In an electric cylinder, a pull of 127 kN on the ball screw has to pass into a spherical roller thrust bearing, and this part carries it there while turning with the 75 mm screw journal at 300 rpm. Measured from its front end, it fills the 55.5 mm between the inner rings of two roller bearings, whose ribs are 94.5 mm across; the force comes in at the rear end, and a shaft nut clamps the whole row. The thrust bearing's shaft washer has an 85 mm bore, lies from 23 to 47.5 mm and has to be pushed forward on its flat rear face, while a fixed snap ring of 124 mm inside diameter starts at 53.5 mm and a fixed bearing ring of 111 mm bore at 56 mm. We need 120 a year.

This is a sleeve with a collar, turned from heat-treated 42CrMo4 tube. The washer sits on a ground seat of 85.02 mm, a light press, and rests against the collar's front face at 47.5 mm.

The collar is 118 mm across, which backs the washer well out and still passes 3 mm inside the snap ring. It must not reach the fixed bearing ring, so it ends at 54.5 mm. Only a step of 96 mm diameter goes on to 55.5 mm and meets the turning rib. That leaves 1.5 mm between collar and fixed ring.

The step is this part's smallest face in the pull's path. Between the rib's 94.5 mm and the 1.5 mm chamfer at the bearing ring's bore about 2,240 mm² touches, so 127 kN gives about 57 MPa. Shear through the 7 mm collar at the step's diameter is about 60 MPa. Both ends are ground, because the clamped row has to stay square to the screw.

The model, in FreeCAD:

```python
"""Tension sleeve."""

import FreeCAD as App
import Part
from FreeCAD import Vector
from math import hypot

BEARING_FIT = 0.02
JOURNAL = 75
TENSION_BORE = 85
TENSION_H = 39
CUP_T = 9
TENSION_COLLAR_D, TENSION_COLLAR_T = 118, 8
ROLLER_W = 31
RIB_GAP = 0.5
SLEEVE_L = 26
PULLEY_X = 56
REAR_ROLLER_X = PULLEY_X - SLEEVE_L - ROLLER_W + RIB_GAP
TENSION_X = REAR_ROLLER_X - RIB_GAP - TENSION_COLLAR_T - TENSION_H
CUP_X = TENSION_X - CUP_T


def chamfered(corners):
    """The points (diameter, z) of a closed run of corners (diameter, z) or (diameter, z, chamfer)."""
    points = []
    for before, (d, z, *size), after in zip(corners[-1:] + corners[:-1], corners, corners[1:] + corners[:1]):
        if not size:
            points.append((d, z))
            continue
        for other in (before, after):
            share = size[0] / hypot((other[0] - d) / 2, other[1] - z)
            points.append((d + (other[0] - d) * share, z + (other[1] - z) * share))
    return points


def half_section(outside, inside=None):
    """The section of a turned piece. Both runs of corners go along +z; a solid piece has no inside."""
    inside = inside or [(0, outside[0][1]), (0, outside[-1][1])]
    points = [Vector(d / 2, 0, z) for d, z in chamfered(outside + inside[::-1])]
    return Part.Face(Part.makePolygon(points + points[:1]))


TENSION_SLEEVE_L, TENSION_SEAT = REAR_ROLLER_X - CUP_X - 2 * RIB_GAP, TENSION_BORE + BEARING_FIT
TENSION_COLLAR_Z = TENSION_SLEEVE_L - TENSION_COLLAR_T
TENSION_SLEEVE = ([(TENSION_SEAT, 0, 0.5), (TENSION_SEAT, TENSION_COLLAR_Z), (TENSION_COLLAR_D, TENSION_COLLAR_Z, 0.5), (TENSION_COLLAR_D, TENSION_SLEEVE_L - 1),
                   (96, TENSION_SLEEVE_L - 1), (96, TENSION_SLEEVE_L)], [(JOURNAL + 0.1, 0, 0.5), (JOURNAL + 0.1, TENSION_SLEEVE_L, 0.5)])

sleeve = half_section(*TENSION_SLEEVE).revolve(Vector(0, 0, 0), Vector(0, 0, 1), 360)

result = sleeve
Part.show(result)
```
